The tyre you're asked for goes on the swivelling front wheels of a heavy cart. Its hardest moment isn't rolling: the cart stands fully loaded, then turns on the spot, and the caster has to swing round under 19.7 kN a wheel.

The core is cast steel, 210 mm in diameter and 90 wide. The axle is 125 mm above the floor. The fork's top is 135 above the axle; its cheek is 15 mm from the core's outer face, and the twin wheel 10 mm from the inner one. The trail is 100 mm. Floors are concrete, dry, with swarf. 200 a year.

A flat, wide tyre would scrub along its whole width when the caster swings, and the drive has to overcome that. So the running face is an arc: full diameter, 250, in the middle, and 3 mm lower in radius at the edges. The contact is then widest where the load is, and fades out where the scrubbing is worst.

That leaves 20 mm of tread in the middle for 19.7 kN. I use polyurethane rubber of 93 Shore A and expect it to sink by about 11 %, or 2.2 mm, to be tested. Softer rubber would flatten the arc, and the camber would be lost.

The tread is cured in a mould round the finished core and bonds to it. The arc comes from the mould and needs no turning. It covers the core's 90 mm and no more, so the gap to the twin stays open. The two outer edges are rounded by 4 mm, so that they don't tear when the wheel is dragged sideways.

CAD program (CadQuery, mm):

```python
"""Caster tread."""

import cadquery as cq

TREAD_EDGE = 4
CASTER_D = 250
CASTER_W = 90
CASTER_CORE_D = 210
CAMBER = 3

r, big, h = CASTER_CORE_D / 2, CASTER_D / 2, CASTER_W / 2

section = (
    cq.Sketch()
    .segment((big - CAMBER, h), (r, h))
    .segment((r, h), (r, -h))
    .segment((r, -h), (big - CAMBER, -h))
    .arc((big - CAMBER, -h), (big, 0), (big - CAMBER, h))
    .assemble()
    .vertices(">X")
    .fillet(TREAD_EDGE)
    .reset()
)

result = cq.Workplane("XZ").placeSketch(section).revolve(360, (0, 0, 0), (0, 1, 0))
```
